The installer sets a timer's delay on this part, with a small screwdriver from the front. Depths run back from the timer's front face; positions are from the axis of rotation.

- Front wall 1.5 mm thick, with a round hole of 5.2 mm on the axis.
- Beside the hole and open to it, a window from 1 to 5.8 mm to the left and 4 mm high, its corners rounded to 0.8 mm, must show a scale that turns with the setting.
- Turns a trimmer on the same axis through 240°. Its rotor has a slot 3 x 1.4 mm, from 6.5 to 9.5 mm deep. The trimmer's friction holds the setting.
- Must not stand out from the front face or fall out through it.
- A circuit board stands 6.5 mm to the left, from 2.5 mm deep.
- Indoor cabinet, −5 to 40 °C.
- 20,000 a year.

Three jobs share one axis: taking the screwdriver, showing the scale and driving the rotor. One turned-looking moulding does them all. Acetal slides easily in the hole and is stiff enough for a small drive blade.

The knob is 4.8 mm across, 0.2 mm clear in the hole all round, and ends 0.3 mm behind the front face. Its slot is 1 mm wide and 1.2 mm deep. Behind the wall a skirt of 12 mm diameter keeps the dial in and fills the view through the window, yet passes the board by 0.5 mm. With the stem against the rotor, the skirt sits 0.2 mm behind the wall, but nothing holds it there. The dial can slide forward until the skirt touches. A flush knob would then stand 0.2 mm out from the front face, which it must not; this one still ends 0.1 mm behind it.

The figures 0 to 8 are sunk 0.25 mm into the skirt, one every 30° over the 240°, and rise as the knob is turned clockwise. Being moulded in, they cannot wear off or be printed out of place. Plain marks would all be alike, and the window shows only one or two whole ones at a time, so the view would repeat every 30° and not tell the setting. Each figure has a field 1 mm wide and 1.5 mm high, centred 4.5 mm from the axis, and stands upright in the middle of the window. Its strokes are straight and 0.2 mm wide. A 3.6 mm stem leads back to a blade 2.8 x 1.2 mm, which enters the rotor's slot by 2.8 mm with 0.1 mm of play each side. It also fits the slot half a turn round, and the figures would then show a wrong setting or none. So the dial must be fitted with the trimmer at the middle of its 240° and the figure 4 towards the board.

The model, in CadQuery:

```python
"""Dial. A slotted knob; its skirt shows the scale in the window beside it.

z runs out towards the installer. The timer's front face is at z = 108, so a depth behind it is 108 - z.
"""

import math

import cadquery as cq

DRAFT = 0.5
TIMER_FRONT = 108
TIMER_WALL = 1.5
TRIMMER_Z = (96, 101)
DIAL_D = 12
DIAL_TURN = 120

skirt, hub = TIMER_FRONT - TIMER_WALL - 0.2, TRIMMER_Z[1] + 0.5
back = skirt - 1.3
knob = TIMER_FRONT - 0.3  # stays behind the front face when the skirt touches the wall
slope = math.tan(math.radians(DRAFT))

# Skirt, knob and hub
dial = (
    cq.Workplane("XZ")
    .polyline([
        (0, hub),
        (3.6 / 2 - (back - hub) * slope, hub),
        (3.6 / 2, back),
        (DIAL_D / 2 - (skirt - back) * slope, back),
        (DIAL_D / 2, skirt),
        (4.8 / 2, skirt),
        (4.8 / 2, knob),
        (0, knob),
    ])
    .close()
    .revolve(360, (0, 0), (0, 1))
)

# Blade for the trimmer
blade = cq.Workplane("XY", origin=(0, 0, hub)).rect(2.8, 1.2).extrude(-2.8)

# Screwdriver slot
slot = (
    cq.Workplane("XY", origin=(0, 0, TIMER_FRONT))
    .rect(1, 3.8)
    .extrude(skirt + 0.2 - TIMER_FRONT)
)

# Scale figures 0 to 8, made up from seven strokes: centre x, y, width, height
strokes = {
    "a": (0, 0.65, 1, 0.2),  # top
    "b": (0.4, 0.325, 0.2, 0.85),
    "c": (0.4, -0.325, 0.2, 0.85),
    "d": (0, -0.65, 1, 0.2),  # bottom
    "e": (-0.4, -0.325, 0.2, 0.85),
    "f": (-0.4, 0.325, 0.2, 0.85),
    "g": (0, 0, 1, 0.2),  # middle
}
figures = cq.Workplane("XY")
for i, figure in enumerate(["abcdef", "bc", "abdeg", "abcdg", "bcfg", "acdfg", "acdefg", "abc", "abcdefg"]):
    turn = 2 * DIAL_TURN * i / 8 - DIAL_TURN  # from the window, on the left, to the figure's place
    for x, y, w, h in [strokes[name] for name in figure]:
        stroke = cq.Workplane("XY", origin=(x - 4.5, y, skirt)).rect(w, h).extrude(-0.25)
        figures = figures.union(stroke.rotate((0, 0, 0), (0, 0, 1), turn))

result = dial.union(blade).cut(slot).cut(figures)
```
